Position lamps under a drone's four arms tell the pilot which way it faces. Each lamp shines down through a window, and this is that window.

- Opening: 6.2 mm hole in a floor 1.1 mm thick. Heights count upward from the floor's inner face. The window goes in from inside.
- Lamp board: 9 mm disc, mounted on the window with its lamp facing down. Lamp, resistor and lead ends need a pocket at least 4 mm wide and 1 mm deep.
- It must keep grass and dust out and withstand a fingertip.
- The outside must not catch on a bag.
- Requirement: 200,000 a year, four on each aircraft.

Polycarbonate passes the light and stands knocks. The lens is a plain turned shape, so a simple two-part injection mould makes it.

A 6 mm stem fits the hole with 0.1 mm a side and stands only 0.2 mm proud, with a bevelled edge that does not catch. Inside, a 9 mm flange rests on the floor. It stops the lens from falling through and gives a face for glue, which also seals out dust.

The flange is 1.2 mm high and its rim matches the 9 mm board, which is glued straight onto it. No separate lamp holder is needed. The hollow between them narrows from 5.2 to 4.2 mm and is 1.3 mm deep, enough for lamp, resistor and lead ends. Its tapered wall leaves the mould easily. The window below the hollow is 1.2 mm thick.

CAD program (build123d, mm):

```python
"""Lamp lens. z = 0 is the inner face of the floor that the lens rests on. The lamp board lies on its rim, with the lamp in its hollow."""

from build123d import *

ARM_WALL = 1.1
LENS_D = 6
LENS_FLANGE_D = 9
LENS_RIM = 1.2

r, flange = LENS_D / 2, LENS_FLANGE_D / 2
with BuildPart() as lens:
    with BuildSketch(Plane.XZ):
        Polygon((0, -ARM_WALL - 0.2), (r - 0.4, -ARM_WALL - 0.2), (r, -ARM_WALL + 0.2), (r, 0), (flange, 0), (flange, LENS_RIM), (r - 0.4, LENS_RIM), (r - 0.9, -0.1), (0, -0.1), align=None)
    revolve(axis=Axis.Z)

result = lens.part
```
